Two 30208 taper roller bearings share a 40.02 mm shaft in a slewing drive. Their cups back onto the two sides of a housing rib 40 mm wide, with the cones' wide ends outward. Each cone's inner face stands 1.75 mm outside its cup's back face. Something has to hold the cones apart so that one M12 screw of class 8.8, pulling up to 45 kN, can clamp the whole stack without crushing the rollers.

It also has to absorb the tolerances of housing and bearings, because the fitter sets the bearings' play with it. The cones' inner faces are about 50 mm across, and the cages begin just outside them. The rib's bore is 68 mm. It runs in grease, and 30 are needed a year.

The nominal length follows from the stack: 40 + 2 × 1.75 = 43.5 mm. No drawing tolerance could hit the right play for every housing, so the sleeve is ground to length when the bearings are set. That asks for two plain, parallel end faces and nothing else on the part.

The sleeve is parted off at 45 mm, because at 43.5 mm it would have nothing to grind away. A 30208 of normal class may be 0.2 mm wider overall and its cone 0.12 mm narrower, so two bearings can ask for 2 × 0.32 = 0.64 mm more, and the rib's own tolerance comes on top. The 1.5 mm of stock leaves 0.86 mm for that and for cleaning up the faces. Too short a sleeve lets the screw crush the rollers. So each sleeve is faced and ground to the length measured in its housing, with the end chamfers cut again before the last grind.

The outside is 49 mm, which stays on the cones' faces and off the cages. The bore is 40.2 mm, so the sleeve slides over the 40.02 mm seat. All edges have a 0.5 mm chamfer. That leaves a ring from 41.2 to 48 mm in contact, about 476 mm², and 45 kN presses it with 95 MPa.

C45 carries that without hardening and grinds cleanly. The sleeve is turned from hollow bar and parted off. It stays bright, since paint on the faces would spoil the setting.

The part in CadQuery (millimetres):

```python
"""Bearing spacer."""

import cadquery as cq

HOUSING_SHOULDER = (94, 134)
BEARING_T = 19.75
BEARING_B = 18
SPACER_BORE, SPACER_OD = 40.2, 49
SPACER_LENGTH = HOUSING_SHOULDER[1] - HOUSING_SHOULDER[0] + 2 * (BEARING_T - BEARING_B)  # nominal, between the cones
GRINDING_STOCK = 1.5  # what isn't needed comes off when the bearings are set

spacer = (
    cq.Workplane("XY")
    .circle(SPACER_OD / 2)
    .circle(SPACER_BORE / 2)
    .extrude(SPACER_LENGTH + GRINDING_STOCK)
    .edges("%CIRCLE")
    .chamfer(0.5)
)

result = spacer
```
